Reads cell voltages and temperatures in a three-cell pack. Datum: x forward from the pack's rear, y left of centre, z up from the cell tops, in mm.

- Cells: 18.4 diameter, lying across at x = 11.2, 31.2, 51.2. Four thermistors go in the grooves at x = 21.2 and 41.2.
- Voltage taps: upright tabs, 2 x 0.3, at (31.2, 32.65) and (51.2, -32.65), tops at z = 0.7.
- Pin header: seven 0.5 square pins at 2 pitch, x = 68.5, y = -11 to 1, its bar level with the cell tops.
- Roof at z = 1.2. Ribs 4 long (x) and 1 wide come down to z = 0.3 over each cell at y = ±20.
- Soldered from above; nothing moves in service.
- Up to 60 C.
- 20,000 a year.

Header, cells and tabs all meet at one height, so the circuit can lie flat and never bends. Thin FR4, 0.2 mm, is enough; polyimide would add cost for a flexibility that isn't used. One circuit also saves soldering loose wires by hand.

The outline is a U. Its closed end takes the header's seven pins in 0.8 mm holes. Two legs, each 5.5 mm wide, cross the third cell, and from them an arm runs each way along the groove at x = 41.2 to a tab. The left arm has a branch to the groove at x = 21.2. Tracks run on top and the parts hang underneath in the grooves, away from the roof.

The legs pass between the roof's ribs, and the left arm clears the middle cell's rib by 0.3 mm. Slots of 2.6 x 0.6 mm take the tabs, with play for the cells' positions.

The part in OpenSCAD (millimetres):

```openscad
// Sense flex.

$fn = 96;

CELL_L = 65;
CELL_PITCH = 20;
CELL_X = [for (k = [0:2]) 11.2 + k * CELL_PITCH];
CELL_END = CELL_L / 2;
FLEX_T = 0.2;
FLEX_W = 5.5;
FLEX_Y = -5;
FLEX_SPAN = 15;
FLEX_ARM_X = 42;
FLEX_JOG = 3;
FLEX_JOG_Y = 11;
FLEX_X = 67;
FLEX_END = 34;
FLEX_FOOT = 3;
FLEX_BRANCH = [15.5, 24];
LANE = 1;  // pitch of its four tracks
FLEX_R = 1;
STRIP_T = 0.3;
TAP_W = 2;
TAP_SLOT = [TAP_W + 2 * STRIP_T, 2 * STRIP_T];
TAPS = [[CELL_X[1], CELL_END + STRIP_T / 2],
        [CELL_X[2], -(CELL_END + STRIP_T / 2)]];  // each at a minus end, whose can is the same pole
STACK = [FLEX_X + 1.5 * LANE, FLEX_Y];  // pin header under the flex
STACK_PINS = 7;
STACK_PITCH = 2;
STACK_HOLE_D = 0.8;
STACK_HOLES = [for (k = [0:STACK_PINS - 1]) [STACK[0], STACK[1] + (k - floor(STACK_PINS / 2)) * STACK_PITCH]];

// A U whose legs cross the third cell, each with an arm along the groove to a bridge's tab; the far arm has a branch to the first cell.
module flex_plan() {
    back = FLEX_X - FLEX_W / 2;
    front = FLEX_X + FLEX_W / 2;
    near = FLEX_Y - FLEX_SPAN / 2;
    far = FLEX_Y + FLEX_SPAN / 2;
    left = FLEX_ARM_X - FLEX_W;
    right = FLEX_ARM_X;
    jog = FLEX_JOG_Y + FLEX_W;
    tip = FLEX_BRANCH[0];
    branch = FLEX_BRANCH[1];
    far_tab = TAPS[0][0] - FLEX_FOOT;
    near_tab = TAPS[1][0] + FLEX_FOOT;
    polygon([
        [front, far + FLEX_W], [right, far + FLEX_W], [right, FLEX_JOG_Y], [right - FLEX_JOG, jog], [right - FLEX_JOG, FLEX_END],
        [far_tab, FLEX_END], [far_tab, branch + FLEX_W], [tip, branch + FLEX_W], [tip, branch], [left - FLEX_JOG, branch],
        [left - FLEX_JOG, jog], [left, FLEX_JOG_Y], [left, far], [back, far], [back, near], [left, near], [left, -FLEX_END],
        [near_tab, -FLEX_END], [near_tab, FLEX_FOOT - FLEX_END], [right, FLEX_FOOT - FLEX_END], [right, near - FLEX_W], [front, near - FLEX_W]
    ]);
}

// Rounds outer and inner corners alike.
module rounded(r) {
    offset(r = -r) offset(delta = r)
        offset(r = r) offset(delta = -r)
            children();
}

module slot(length, d) {
    hull()
        for (side = [-1, 1])
            translate([side * (length - d) / 2, 0])
                circle(d = d);
}

module flex() {
    linear_extrude(height = FLEX_T)
        difference() {
            rounded(FLEX_R) flex_plan();
            for (p = STACK_HOLES)
                translate(p) circle(d = STACK_HOLE_D);
            for (p = TAPS)
                translate(p) slot(TAP_SLOT[0], TAP_SLOT[1]);
        }
}

flex();
```
